- Turns the toothed sector of a clutch's ramp ring. With the motor off, the sector must be able to drive it back.
- Datum: height of the ring's axis. The worm stands upright, 70.0 mm beside that axis.
- Sector: pitch diameter 125.9 mm, as for 82 teeth on a full circle, normal module 1.5, right-hand teeth leaning 12.4 degrees. Its torque is 16.3 N·m.
- Top: needle bearing for an 8 mm shaft, from 23 to 31 mm above the datum.
- Bottom: ball bearing 10 x 26 x 8, from 55 to 63 mm below, which takes thrust both ways; then a lip seal centred about 70 mm below.
- Motor: 0.8 N·m through a 5 mm hexagon that reaches from below up to -71 mm.
- The worm goes in from below through a 21 mm bore.
- Clutch oil, up to 120 °C; 150,000 a year.

Driving back decides the thread. With one start on a 14 mm pitch diameter the lead angle would be 6.2 degrees, about the friction angle at a value of 0.1, and the worm could stick. Two starts give 12.4 degrees and match the sector.

The sector pushes along the worm with 16.3 / 0.063 = 260 N. A 14 mm collar above the ball bearing and a circlip groove below it pass that on in both directions.

The thread is 17 mm across and 30 mm long, so it passes the 21 mm bore. Its root is 10.25 mm, just over the 10 mm shaft on both sides, and the cutter runs out freely. The top end steps down to 8 mm for the needles, which run directly on it.

I make it from 16MnCr5, turned, case hardened and ground, for hard flanks and a hard needle track. The seal's track is 9.8 mm, so the bearing slides over it without scratching it. A 5.1 mm hexagon socket, 7 mm deep, takes the motor.

The part in CadQuery (millimetres):

```python
"""Worm."""

from math import asin, copysign, cos, degrees, pi, radians, tan
import cadquery as cq

TRACK_UNDER = 0.2
WORM_SEAL = (10 - TRACK_UNDER, 26, 7)
WORM_M = 1.5
WORM_STARTS = 2
WORM_D = 14
WORM_L = 30
WORM_PLAY = 0.15
HELIX = degrees(asin(WORM_STARTS * WORM_M / WORM_D))
SECTOR_M = WORM_M / cos(radians(HELIX))
WORM_LEAD = WORM_STARTS * pi * SECTOR_M
WORM_TOP = 23
WORM_BEARING = -63
WORM_END = -77
DRIVE_HEX = 5
WORM_ROOT = WORM_D - 2.5 * WORM_M
WORM_OUTSIDE = [(9, WORM_END), (WORM_SEAL[0], WORM_END + 1.5), (WORM_SEAL[0], WORM_BEARING - 3.5), (10, WORM_BEARING - 2.5), (10, WORM_BEARING + 8),
                (14, WORM_BEARING + 8), (14, WORM_BEARING + 12), (10, WORM_BEARING + 12),
                (10, -WORM_L / 2), (WORM_D + 2 * WORM_M, -WORM_L / 2), (WORM_D + 2 * WORM_M, WORM_L / 2), (10, WORM_L / 2), (10, WORM_TOP - 4),
                (8, WORM_TOP - 3), (8, WORM_TOP + 7.5), (7, WORM_TOP + 8.5)]
WORM_GROOVES = [(9.6, WORM_BEARING - 1.1, 1.1)]


def revolved(profile):
    """A closed profile of (diameter, height), revolved about z."""
    return (
        cq.Workplane("XZ")
        .polyline([(d / 2, h) for d, h in profile])
        .close()
        .revolve(360, (0, 0, 0), (0, 1, 0))
    )


def solid(profile):
    return [(0, profile[0][1]), *profile, (0, profile[-1][1])]


def band(inner, outer, h0, h1):
    return [(inner, h0), (outer, h0), (outer, h1), (inner, h1)]


def drilled(d, start, depth):
    """A blind hole with its drill point; a negative depth runs backward."""
    return [(0, start), (d, start), (d, start + depth), (0, start + depth + copysign(0.182 * d, depth))]


tip = pi * SECTOR_M / 4 - 1.25 * WORM_M * tan(radians(20)) + WORM_PLAY / 2
mouth, top = tip + 2.5 * WORM_M * tan(radians(20)), WORM_ROOT / 2 + 2.5 * WORM_M
helix = cq.Workplane(obj=cq.Wire.makeHelix(WORM_LEAD, WORM_LEAD, WORM_D / 2))
turn = (
    cq.Workplane("XZ")
    .polyline([(WORM_ROOT / 2, -tip), (top, -mouth), (top, mouth), (WORM_ROOT / 2, tip)])
    .close()
    .sweep(helix, isFrenet=True)
)

worm = revolved(solid(WORM_OUTSIDE))
for d, y, width in WORM_GROOVES:
    worm = worm.cut(revolved(band(d, WORM_D, y, y + width)))
for k in range(-5, 4):
    worm = worm.cut(turn.translate((0, 0, k * WORM_LEAD / WORM_STARTS)))
worm = worm.cut(revolved(drilled(DRIVE_HEX + 0.1, WORM_END, 10)))
worm = worm.cut(
    cq.Workplane("XY", origin=(0, 0, WORM_END))
    .polygon(6, (DRIVE_HEX + 0.1) / cos(pi / 6))
    .extrude(7)
)

result = worm
```
